Two neighbouring uprights of a pallet lane need a horizontal member between them, about 600 mm above the floor, to keep them from leaning along the lane.
- It sits between two flat steel end plates, 60.8 mm square and 807.5 mm apart, which are screwed to the uprights.
- Along its length it takes 1.4 kN either way, when a loaded cart brakes hard.
- Someone will step on it: allow 1 kN at the middle.
- Dry warehouse; 200 a year.

Standing on it is the harder case. A 50.8 mm square tube with a 2 mm wall has a section modulus of about 5,900 mm³. With 1 kN at the middle of 807.5 mm the moment is 202 N m, so the stress is 34 MPa and the sag about 0.35 mm. The push along its length is trivial for such a section.

The tube is S235 stock, sawn square to 807.5 mm, with no holes or other work. It leaves 5 mm of end plate all round for a fillet weld. It is equally stiff both ways, so it can't be fitted wrongly, and it weighs about 2.4 kg.

CAD program (CadQuery, mm):

```python
"""Side beam. Its length runs along z here, with its middle at the origin; in the lane it lies level."""

import cadquery as cq

T_UPRIGHT = 3.42
T_SIDE = 9.53
FRAME_PITCH = 830
BEAM_SIZE = 50.8
BEAM_WALL = 2
SIDE_BEAM_L = FRAME_PITCH - T_UPRIGHT - 2 * T_SIDE
length = SIDE_BEAM_L

bore = (
    cq.Workplane("XY")
    .box(BEAM_SIZE - 2 * BEAM_WALL, BEAM_SIZE - 2 * BEAM_WALL, length)
    .edges("|Z")
    .fillet(BEAM_WALL)
)

result = (
    cq.Workplane("XY")
    .box(BEAM_SIZE, BEAM_SIZE, length)
    .edges("|Z")
    .fillet(2 * BEAM_WALL)
    .cut(bore)
)
```
